A drone's tail boom is two thin plastic half-shells, 1 mm thick, glued together along top and bottom. We need something inside it, 1040 mm behind the nose, that keeps the walls in shape while the tail pushes up or down with about 25 N some 440 mm further aft. Heights here count from the middle of the motor's firewall. The boom's inside at that station is a rounded section 77 mm wide, reaching from -8 to 81 mm, and it tapers slightly aft. A carbon tape 25 mm wide and 0.5 mm thick runs along each seam on the inside. Two 5 mm control rods pass 9.7 mm either side of the middle at a height of 33 mm, sliding 6 mm each way, and cooling air must flow aft. We build 40 a year.

The tail puts 25 × 0.44 = 11 N m into the boom here. A thin tube under bending tends to flatten, so the part has to hold the section's outline and leave its middle free. A closed ring does both.

It is laser-cut from 3 mm plywood: light, easy to glue, and without a tool at 40 a year. The outline follows the smaller section at its aft face, with 0.15 mm left for glue all round. The ring is about 8 mm wide, which leaves an opening about 61 by 73 mm. The rods and the air pass through it without touching.

At top and bottom the rim is notched 25.6 mm wide and 0.5 mm deep. The tapes then run through unbroken, with 0.3 mm to spare on each side, and the ring still backs them.

CAD program (CadQuery, mm):

```python
"""Front former, drawn lying flat: x to port, y up from the middle of the firewall, z forward from the middle of the plywood."""

import math
import cadquery as cq

BOND = 0.15  # bond line round what is glued into a printed or laser-cut seat, or inside a formed skin
PLAY = 0.3  # round printed and laser-cut fits
PLY = 3
POD = [
    (58, 25, -25, 25, 0, 2, 2), (100, 35, -31, 36, 2, 2.1, 2.05), (160, 48, -36, 52, 8, 2.4, 2.2),
    (240, 63, -41, 72, 15, 2.8, 2.3), (320, 74, -44, 86, 22, 3.2, 2.4), (400, 79, -46, 95, 28, 3.6, 2.5),
    (480, 80, -48, 102, 33, 3.7, 2.5), (580, 78, -50, 104, 36, 3.5, 2.5), (680, 71, -47, 101, 39, 3.1, 2.4),
    (780, 61, -41, 95, 40, 2.8, 2.3), (900, 50, -27, 88, 41, 2.5, 2.2), (1050, 39, -8, 82, 43, 2.2, 2.1),
    (1200, 31, 10, 80, 47, 2, 2), (1390, 25, 30, 81, 56, 2, 2), (1504, 21, 41, 83, 62, 2, 2)]
POD_WALL = 1.0
POD_FIT = POD_WALL + BOND  # of what is glued inside the shells
POD_DRAFT = 0.03  # slope of back and belly away from the seam
FORMER_YS = (1040, 1210)
TAPE = (25, 0.5)  # carbon tape laps the seam inside, and keeps the boom from growing in the sun
FRAME_WEB = 8


def smooth(rows, t):
    """The values at t on smooth curves through the rows."""
    def slope(i, j):
        a, b, c = rows[max(i - 1, 0)], rows[i], rows[min(i + 1, len(rows) - 1)]
        if a is b or b is c:
            return (c[j] - a[j]) / (c[0] - a[0])
        h, g = b[0] - a[0], c[0] - b[0]
        return ((b[j] - a[j]) / h * g + (c[j] - b[j]) / g * h) / (h + g)

    k = min(max(sum(row[0] <= t for row in rows) - 1, 0), len(rows) - 2)
    a, b = rows[k], rows[k + 1]
    h = b[0] - a[0]
    u = (t - a[0]) / h
    return [(1 + 2 * u) * (1 - u) ** 2 * a[j] + u * (1 - u) ** 2 * h * slope(k, j)
            + u * u * (3 - 2 * u) * b[j] + u * u * (u - 1) * h * slope(k + 1, j) for j in range(1, len(a))]


def steps(a, b, count):
    return [a + (b - a) * k / count for k in range(count + 1)]


def curve(points, first, last):
    """A spline through the points at even parameters, with its end tangents."""
    return cq.Edge.makeSpline(points, tangents=[first, last], parameters=list(range(len(points))), scale=False)


def pod_point(y, turn, inset=0):
    """(x, z) on the port side of the fuselage at y; turn runs from 0 on the back to pi on the belly."""
    def on(y, turn):
        half, low, high, mid, above, below = smooth(POD, y)
        s, c = math.sin(turn), math.cos(turn)
        n, rise = (above, high - mid) if c > 0 else (below, mid - low)
        r = (abs(s) ** n + abs(c) ** n) ** (-1 / n)
        draft = POD_DRAFT * min(max((n - 2) / 0.4, 0), 1)
        return cq.Vector(half * r * s, mid + (rise - draft * half * r * abs(s)) * r * c)

    along = (on(y, turn + 0.01) - on(y, turn - 0.01)).normalized()
    out = cq.Vector(-along.y, along.x)
    flare = (on(y + 0.5, turn) - on(y - 0.5, turn)).dot(out)
    return on(y, turn) - out * (inset * math.hypot(1, flare))


def pod_side(ys, inset, hand=1):
    """Half the section that fits at each of the stations ys, as an edge in (x, z)."""
    def point(turn):
        middle = cq.Vector(0, smooth(POD, ys[0])[3])
        p = min((pod_point(y, turn, inset) for y in ys), key=lambda q: (q - middle).Length)
        return cq.Vector(hand * p.x, p.y)

    turns = steps(0, math.pi, 16)
    nudge = turns[1] / 4
    return curve([point(t) for t in turns], (point(nudge) - point(0)) * 4, (point(math.pi) - point(math.pi - nudge)) * 4)


def pod_section(ys, inset):
    return cq.Wire.assembleEdges([pod_side(ys, inset), pod_side(ys, inset, -1)])


def plate(wire, thickness):
    """A flat piece, up from its sketch."""
    return cq.Workplane("XY").add(wire).toPending().extrude(thickness)


y = FORMER_YS[0]

ys = [y, y + PLY]
tape = (
    cq.Workplane("XY")
    .rect(TAPE[0] + 2 * PLAY, 300)
    .extrude(PLY / 2)
    .cut(plate(pod_section(ys, POD_FIT + TAPE[1]), PLY / 2))
)

result = (
    plate(pod_section(ys, POD_FIT), PLY / 2)
    .cut(tape)
    .cut(plate(pod_section(ys, POD_WALL + FRAME_WEB), PLY / 2))
    .mirror("XY", union=True)
)
```
